An energy chain on a vertical ram ends in a cable tray of 3 mm steel sheet, and its end bracket needs something solid to screw to. The bracket's sole is 75 mm wide, 120 long and 4 thick. Two countersunk M5 × 12 screws go through it, 35 mm apart and 20 mm from its free end, and reach 8 mm below the sole. They must not touch the tray's floor. Your part sits between sole and floor and stays with the tray for good. The chain pulls with less than 100 N as the ram starts and stops. Dry hall, 25 a year.

Three millimetres of sheet would give an M5 screw fewer than four turns, and the tips would come through. A pad solves both. At 9.53 mm it takes the full 8 mm of screw and leaves 1.5 mm below the tips.

The pad is 80 × 70 mm with 3 mm corners. That supports the free two thirds of the sole, and the pad stays just narrower than the sole. The two M5 threads are tapped right through, 35 mm apart and 20 mm from one end.

The load is trivial, so mild steel S235 is enough, and it welds well to the tray. The blank is laser cut and needs only tapping. The threads are masked when the tray is coated.

The part in build123d (millimetres):

```python
"""Chain pad."""

from dataclasses import dataclass, replace
from build123d import *

THREE_EIGHTHS = 9.53
EDGE_BREAK = 0.3  # on cut edges within reach, where the piece is too large or too limp for the tumbler
TONGUE_L = 80
TONGUE_T = 4
TONGUE_HOLE = 60
CHAIN_PLAY = 0.2
Z_CHAIN = dict(width=70, thick=26, radius=63, fixed=640, moving=100)
CHAIN_PAD_T = THREE_EIGHTHS
SIDES = (-1, 1)


def point(frame, *xyz):
    return (frame * Pos(*xyz)).position


def heading(frame, way):
    return point(frame, *way) - frame.position


COARSE = {3: 0.5, 4: 0.7, 5: 0.8, 6: 1, 8: 1.25, 10: 1.5, 12: 1.75, 16: 2}
CLEARANCE = {3: 3.4, 4: 4.5, 5: 5.5, 6: 6.6, 8: 9, 10: 11, 12: 13.5, 16: 17.5}  # ISO 273
COUNTERBORE = {3: 6, 6: 11, 8: 15, 10: 18, 12: 20, 16: 26}  # DIN 974-1
POINT_SLOPE = 0.3  # height of a 118 degree drill point, in diameters


@dataclass(frozen=True)
class Holes:
    """Like holes: their mouths, the way in, and what is cut there."""
    points: list
    d: float
    depth: float
    along: tuple = (0, 0, -1)
    screw: int = 0
    pitch: float = 0
    blind: bool = False
    reamed: bool = False
    sink: float = 0
    countersunk: bool = False
    lead_in: float = 0

    def moved(self, frame):
        return replace(self, points=[point(frame, *p) for p in self.points], along=tuple(heading(frame, self.along)))


def clear(screw, points, depth, **more):
    return Holes(points, CLEARANCE[screw], depth, screw=screw, **more)


def tapped(screw, points, depth, pitch=0, **more):
    return Holes(points, screw, depth, screw=screw, pitch=pitch or COARSE[screw], **more)


def under(holes, frame, depth, blind=False):
    """The tapped holes that take the screws of a piece which lies at frame."""
    mouths = [Vector(p) + Vector(holes.along) * holes.depth for p in holes.points]
    return tapped(holes.screw, mouths, depth, along=holes.along, blind=blind).moved(frame)


def turned(outline):
    """Half a section, in (radius, height), to revolve about Z."""
    with BuildSketch(Plane.XZ) as half:
        Polygon(*outline, align=None)
    return half.sketch


def hole_shape(holes):
    r = holes.d / 2
    outline = [(0, 0), (r, 0)]
    if holes.sink:
        wide = COUNTERBORE[holes.screw] / 2
        mouth = [(wide + holes.lead_in, 0), (wide, holes.lead_in)] if holes.lead_in else [(wide, 0)]
        outline = [(0, 0), *mouth, (wide, holes.sink), (r, holes.sink)]
    elif holes.countersunk or holes.lead_in:
        wide = 1.12 * holes.screw if holes.countersunk else r + holes.lead_in  # ISO 10642
        outline = [(0, 0), (wide, 0), (r, wide - r)]
    outline.append((r, holes.depth))
    floor = holes.depth
    if holes.blind and holes.pitch:
        r, floor = r - holes.pitch / 2, floor + 3 * holes.pitch
        outline += [(r, holes.depth), (r, floor)]
    outline.append((0, floor + holes.blind * 2 * r * POINT_SLOPE))
    return Solid.revolve(turned(outline).face(), 360, Axis.Z)


def drill(*tables):
    """Cuts the holes into the part that is being built."""
    for holes in tables:
        shape = hole_shape(holes)
        with Locations(*[Plane(p, z_dir=holes.along) for p in holes.points]):
            add(shape, mode=Mode.SUBTRACT)


def outline_of(corners):
    """A face from corners (x, y) or (x, y, radius)."""
    if sum(a[0] * b[1] - a[1] * b[0] for a, b in zip(corners, corners[1:] + corners[:1])) < 0:
        corners = corners[::-1]
    with BuildSketch() as face:
        Polygon(*[c[:2] for c in corners], align=None)
        for c in corners:
            if len(c) == 3:
                fillet(face.vertices().sort_by_distance((c[0], c[1], 0))[0], c[2])
    return face.sketch


def mirrored(half):
    return half + [(-c[0], *c[1:]) for c in half[::-1]]


def oblong(width, height, *radius):
    return mirrored([(width / 2, -height / 2, *radius), (width / 2, height / 2, *radius)])


def loop_reach(chain):
    return chain["radius"] + chain["thick"] / 2


def over_tray(chain):
    return loop_reach(chain) + CHAIN_PLAY + TONGUE_T


def chain_screws(chain, side):
    """In the end bracket in the tray (-1), or in the tongue at the carriage (1)."""
    x, z = (chain["fixed"], -loop_reach(chain) - CHAIN_PLAY) if side < 0 else (chain["moving"], loop_reach(chain) - TONGUE_T)
    return clear(5, [(x + TONGUE_HOLE, s * chain["width"] / 4, z) for s in SIDES], TONGUE_T, along=(0, 0, side), countersunk=side < 0)


CHAIN_PAD_AT = Pos(Z_CHAIN["fixed"] + TONGUE_L / 2, 0, -over_tray(Z_CHAIN) - CHAIN_PAD_T)
CHAIN_PAD_THREADS = under(chain_screws(Z_CHAIN, -1), CHAIN_PAD_AT.inverse(), CHAIN_PAD_T)
corners = oblong(TONGUE_L, Z_CHAIN["width"], 3)
thickness = CHAIN_PAD_T
holes = [CHAIN_PAD_THREADS]
openings = ()
broken = False

with BuildPart() as piece:
    extrude(outline_of(corners), thickness)
    for x, y, d in openings:
        with Locations((x, y)):
            Hole(d / 2)
    if broken:
        chamfer(piece.faces().filter_by(Axis.Z).edges(), EDGE_BREAK)
    drill(*holes)

result = piece.part
```
